This is the long member of a drone's retracting leg, between the hinged socket at the top and the tee that holds the skid. Measure along it from the leg's pivot.

- Socket: bored 22.1 mm, from 9 mm behind the pivot to 40 mm ahead of it.
- A 6 mm shaft crosses socket and tube at the pivot.
- Tee: bored 22.1 mm, its floor at 304 mm. Two 3 mm rivets enter it from opposite sides at 298 mm, square to the shaft.
- The skid's axis is at 313 mm.
- Hard landing: 121 N upward at the skid, with the leg 74.5 degrees below level.
- A small servo lifts the leg, so weight counts.
- 3,000 a year, used outdoors in dry weather.

The two seats fix a 22 mm outside and a length of 9 + 304 = 313 mm. What remains is the wall and the material.

The worst bending is at the socket's mouth. The part of the load across the tube is 121 × cos 74.5° = 32 N, acting 273 mm away, which makes 8.8 N m. A 1.5 mm wall has a section modulus of 464 mm³, so the stress is 19 MPa, and the push along the tube adds 1. Phenolic laminate tube carries that and weighs about 42 g, which suits the servo.

The tube is sawn from stock and drilled in a jig. The shaft's hole is 6.1 mm, 9 mm from the top end, so the socket and not the tube locates the shaft. The rivet holes are 3.1 mm, 307 mm from the same end and turned a quarter round.

The model, in FreeCAD:

```python
"""Leg tube. x counts from its top end, so the leg's pivot is at x = 9."""

import FreeCAD as App
import Part
from FreeCAD import Vector

TUBE_WALL = 1.5
LEG_L = 313
LEG_D = 22
SOCKET_FLOOR = -9
TEE_FLOOR = -9
TEE_RIVET_X = -15
X, Y, Z = Vector(1, 0, 0), Vector(0, 1, 0), Vector(0, 0, 1)


def make_tube(d, wall, length):
    outside = Part.makeCylinder(d / 2, length, Vector(0, 0, 0), X)
    inside = Part.makeCylinder(d / 2 - wall, length, Vector(0, 0, 0), X)
    return outside.cut(inside)


LEG_TUBE_L = LEG_L + TEE_FLOOR - SOCKET_FLOOR
LEG_RIVET_AT = LEG_L + TEE_RIVET_X - SOCKET_FLOOR

tube = make_tube(LEG_D, TUBE_WALL, LEG_TUBE_L)
tube = tube.cut(Part.makeCylinder(6.1 / 2, 2 * LEG_D, Vector(-SOCKET_FLOOR, -LEG_D, 0), Y))
tube = tube.cut(Part.makeCylinder(3.1 / 2, 2 * LEG_D, Vector(LEG_RIVET_AT, 0, -LEG_D), Z))

result = tube
Part.show(result)
```
